- Needed: the front and floor of a box in which garnet settles out of a waterjet's overflow before the water is pumped on.
- Datum: the box's front face and the shop floor.
- The box is 760 mm long and 295 mm deep. Its underside is at 30 mm, its rim at 420 mm.
- An upright back wall, with its outer face at 295 mm, stands on this piece. Flat plates close both ends.
- Two cross walls divide the length into thirds.
- A pump of 110 mm diameter stands on the floor inside, centred 210 mm from the front.
- Load: about 75 kg of water and sludge. The sludge must gather where it can be scooped out.
- Permanently wet; hands reach over the rim.
- 40 a year.

Front, slope, floor and rim are one folded sheet, so the only long weld at the bottom is the one to the back wall. It is 3 mm mild steel, laser-cut, folded, and painted after the box is welded.

The front drops straight to 180 mm, then slopes inward 130 mm while falling 150. At 49 degrees, garnet should slide down to the flat floor instead of packing into a front corner. The flat begins 130 mm from the front, so the pump, whose edge is at 155 mm, stands level.

The rim is folded in by 25 mm. That stiffens the long free edge and gives a hand a smooth bend to meet; the cut edges are broken 0.3 mm. Between cross walls 253 mm apart, the water's 0.004 MPa bends the sheet to about 17 MPa, so 3 mm is ample and leaves metal for rust.

The part in OpenSCAD (millimetres):

```openscad
// Settling trough.

$fn = 96;

EDGE_BREAK = 0.3;  // on the cut edges of sheet that a hand meets
BOX_L = 760;
BOX_W = 295;
BOX_H = 420;
BOX_T = 3;
BOX_RIM = 25;
BOX_SLOPE = [130, 150];
SKID_W = 30;

eps = 0.01;
bend_r = 2 * BOX_T;  // outside radius of the bends
slope_a = atan2(BOX_SLOPE[1], BOX_SLOPE[0]);  // slope below the horizontal

// Each bend in (y, z): centre, first angle, last angle
bends = [
    [[bend_r, BOX_H - bend_r], 90, 180],
    [[bend_r, SKID_W + BOX_SLOPE[1] + bend_r * tan((90 - slope_a) / 2)], 180, 270 - slope_a],
    [[BOX_SLOPE[0] + bend_r * tan(slope_a / 2), SKID_W + bend_r], 270 - slope_a, 270]
];

function arc(c, r, a0, a1) =
    let (n = ceil((a1 - a0) * $fn / 360))
    [for (i = [0:n]) let (a = a0 + (a1 - a0) * i / n) c + r * [cos(a), sin(a)]];

function reversed(v) = [for (i = [len(v) - 1:-1:0]) v[i]];

// The line of the bent sheet at a depth below its outer face, from the rim to the floor's edge
function layer(depth, rim_y, floor_y) = concat(
    [[rim_y, BOX_H - depth]],
    [for (b = bends) each arc(b[0], bend_r - depth, b[1], b[2])],
    [[floor_y, SKID_W + depth]]
);

// Extrudes a (y, z) profile over a span of x
module prism(x0, x1) {
    translate([x0, 0, 0]) rotate([90, 0, 90]) linear_extrude(x1 - x0) children();
}

// The section of the bent sheet, with the long cut edges broken
module folded(t, size) {
    polygon(concat(
        layer(0, BOX_RIM - size, BOX_W - size),
        [[BOX_W, SKID_W + size], [BOX_W, SKID_W + t - size]],
        reversed(layer(t, BOX_RIM - size, BOX_W - size)),
        [[BOX_RIM, BOX_H - t + size], [BOX_RIM, BOX_H - size]]
    ));
}

// All that the sheet wraps around, from a depth below its outer face
module core(depth) {
    polygon(layer(depth, BOX_W + 10, BOX_W + 10));
}

// Chamfers both faces of the sheet along its end at x = 0
module break_edges(t, size) {
    // outer face
    difference() {
        translate([-0.5, -1, SKID_W - 1])
            cube([0.5 + size + eps, BOX_W + 2, BOX_H - SKID_W + 2]);
        hull() {
            prism(-1, -1 + eps) core(size + 1);
            prism(size + 1, size + 1 + eps) core(-1);
        }
    }
    // inner face
    hull() {
        prism(-1 - eps, -1) core(t - size - 1);
        prism(size + 1 - eps, size + 1) core(t + 1);
    }
}

difference() {
    prism(0, BOX_L) folded(BOX_T, EDGE_BREAK);
    break_edges(BOX_T, EDGE_BREAK);
    translate([BOX_L, 0, 0]) mirror([1, 0, 0]) break_edges(BOX_T, EDGE_BREAK);
}
```
